The hood over our ring bender's drive needs a recess in its right shoulder, so that a spanner reaches a guide screw while chain and gears stay shut off. Your part forms the recess's upright walls; a separate floor closes it at 876 mm above ground. 150 a year.

The hood is 2 mm sheet, 315 mm from mid-plane outside, with its shoulder at 956 and a slope of 38 degrees from upright above. Its cut-out runs from 26 to 208 mm behind the hood's front edge and inward to 260 from mid-plane.

The screw's axis runs front to back, 288 from mid-plane and 924 up. Its head, 25.4 mm over the corners, ends 84 behind the hood's edge, and a post through it ends at 100. Turning it takes the head 77 mm forward, and a 22 mm socket, about 32 outside, must follow. The hood is drawn off rearward over the screw.

Three walls round a recess that is open to the side and above make a channel, so I fold one from 2 mm DC01 with two bends and weld it behind the edges of the hood's cut-out. The hood is the same thickness, which suits the welds.

Inside, the channel is 182 mm long, as the cut-out is. Its back wall stands 260 mm from mid-plane, 28 from the screw's axis, so a socket of 16 mm radius has 12 mm to spare. Behind the post's end 108 mm remain for bringing the socket in.

The front wall has a 36 mm hole on the screw's axis. The socket follows the head through it, and the hood comes off over the head with 5 mm all round.

The end walls are cut to the hood's slope, so they meet its underside without filler pieces. Their slope runs on through the bends to the back wall, which is 149 mm high and ends at 1025 mm above ground, 0.2 below the edge of the cut-out, where it is welded. If it stopped level with the start of the bends, at 144.6 mm high, 4.6 mm would stay open, which is too wide to weld in 2 mm sheet. The model bevels the back wall's upper edge to the slope; between the bends it fits just as well cut square, as the cut-out is open above it.

The model, in FreeCAD:

```python
"""Right pocket. Walls of the recess in which a spanner reaches the lower guide screw.

x counts from mid-plane, y rearward from the front edge of the cut-out, 26 behind the hood's front edge, and z from the machine's deck, 720 above ground.
"""

import math
import FreeCAD as App
import Part
from FreeCAD import Vector


def tan(degrees):
    return math.tan(math.radians(degrees))


FRONT = Vector(0, -1, 0)
BASE_W = 630
BASE_H = 720
HALF = BASE_W / 2
SHEET = 2
SHOULDER_Z = 956
HOOD_TOP = 1148
HOOD_SLOPE = 38
POCKET_X, POCKET_Y0, POCKET_Y1, POCKET_Z = 260, 248, 430, 876
POCKET_HOLE = 36  # passes a socket of 22
ROLL_Z = 924
GUIDE_X = 288


def rounded_box(x, y, width, depth, height, radius):
    """Box on the pocket's floor level, with its two upright edges at the low x rounded."""
    box = Part.makeBox(width, depth, height, Vector(x, y, POCKET_Z - BASE_H))
    corners = [e for e in box.Edges if e.BoundBox.ZLength > height / 2 and abs(e.CenterOfMass.x - x) < 1e-3]
    return box.makeFillet(radius, corners)


def gable(slope, top, inset=0.0, foot=0):
    """Foot, shoulder and top corner of the hood's right half, with heights from the deck."""
    knee = SHOULDER_Z - inset * tan(slope / 2)
    return [(HALF - inset, foot), (HALF - inset, knee - BASE_H), (HALF - inset - (top - knee) * tan(slope), top - BASE_H)]


def hood_inside(reach):
    """Right half of the space in the hood, reaching equally far to the front and the rear."""
    points = gable(HOOD_SLOPE, HOOD_TOP - SHEET, SHEET)
    outline = [(0, 0), *points, (0, points[-1][1]), (0, 0)]
    face = Part.Face(Part.makePolygon([Vector(x, -reach, z) for x, z in outline]))
    space = face.extrude(Vector(0, 2 * reach, 0))
    shoulder = Vector(points[1][0], 0, points[1][1])
    return space.makeFillet(SHEET, [e for e in space.Edges if (e.CenterOfMass - shoulder).Length < 1e-3])


length, inner = POCKET_Y1 - POCKET_Y0, POCKET_X - SHEET
height = 149  # brings the back wall to 0.2 under the edge of the hood's cut-out

# the inside radius is one thickness
walls = rounded_box(inner, -SHEET, HALF - inner, length + 2 * SHEET, height, 2 * SHEET)
walls = walls.cut(rounded_box(POCKET_X, 0, HALF - POCKET_X, length, height, SHEET))
part = walls.common(hood_inside(2 * length))
part = part.cut(Part.makeCylinder(POCKET_HOLE / 2, SHEET, Vector(GUIDE_X, 0, ROLL_Z - BASE_H), FRONT))

result = part
Part.show(result)
```
